- The fixed part of a small brushless motor: it joins the stator and two bearings to a quadcopter's arm.
- Datum: the arm's top face, on the motor's axis. Heights in mm.
- Four M3 screws on a 16 circle come up through the arm and stand 3 above it.
- Stator: 11 bore, 22 across, iron from 6.3 to 13.6. Its copper hangs down to 4.9, and no screw may touch it.
- Two bearings, 4 × 9 × 4. The shaft's shoulder rests on the upper one at 13.8, and the shaft's foot pulls on the lower one at 2.5.
- A rotor 28.4 across turns round the stator, with its lip at 5.4 and an air gap of only 0.15.
- Loads: 17.7 N of thrust upward and 0.22 N m of torque at 30,000 rpm.
- The windings need cooling air.
- 4,000 a year.

With an air gap of 0.15 mm, the stator and both bearings must share one axis. So I turn the base from 7075 bar, and hold each bearing bore within 0.02 mm of the stator's seat.

A tube 10.97 mm across carries the stator, glued on down to a shoulder at 6.3 mm. The bearings sit in the same tube, lightly pressed from each end against a step 3.3 mm long. The wall round the upper one is about 1 mm, and the stator outside stiffens it.

The flange is then milled into four legs, 5.4 mm wide and 4 mm high, one for each screw. The gaps between them let air in under the windings. The screws engage 3 mm of thread and end 1 mm below the tops of the legs, nearly 2 mm from the copper.

7075 keeps those short threads sound through many motor changes.

The part in CadQuery (millimetres):

```python
"""Motor base."""

import math
import cadquery as cq

MOTOR_PCD = 16
LEG_H, LEG_D, BASE_HUB_D = 4, 5.4, 13
BEARING_OD = 9
BEARING_W = 4
BEARING_Z = (2.5, 9.8)
TUBE_TOP = BEARING_Z[1] + BEARING_W
STATOR_BORE = 11
STATOR_Z = 6.3
GLUE_GAP = 0.03
BEARING_PRESS = 0.01


def base_section():
    """The half section (radius, z) of a round piece."""
    bore, tube, step = (BEARING_OD - BEARING_PRESS) / 2, (STATOR_BORE - GLUE_GAP) / 2, 3.8
    rim = (MOTOR_PCD + LEG_D) / 2 + 0.3
    return [(bore + 0.3, 0), (rim, 0), (rim, LEG_H), (6.1, LEG_H), (6.1, STATOR_Z), (tube, STATOR_Z), (tube, TUBE_TOP - 0.3), (tube - 0.3, TUBE_TOP),
            (bore + 0.3, TUBE_TOP), (bore, TUBE_TOP - 0.3), (bore, BEARING_Z[1]), (step, BEARING_Z[1]), (step, BEARING_Z[0] + BEARING_W),
            (bore, BEARING_Z[0] + BEARING_W), (bore, 0.3)]


def base_legs():
    legs = cq.Workplane("XY").circle(BASE_HUB_D / 2).extrude(TUBE_TOP)
    for angle in (45, -45):
        legs = legs.union(cq.Workplane("XY").slot2D(MOTOR_PCD + LEG_D, LEG_D, angle).extrude(TUBE_TOP))
    return (
        legs.edges("|Z")
        .filter(lambda e: abs(math.hypot(e.Center().x, e.Center().y) - BASE_HUB_D / 2) < 0.01 and abs(e.Center().x * e.Center().y) > 1)
        .fillet(2.1)
    )


motor_holes = cq.Workplane("XY").polarArray(MOTOR_PCD / 2, 45, 360, 4).circle(1.5).extrude(TUBE_TOP)

result = (
    cq.Workplane("XZ")
    .polyline(base_section())
    .close()
    .revolve(360, (0, 0, 0), (0, 1, 0))
    .intersect(base_legs())
    .cut(motor_holes)
)
```
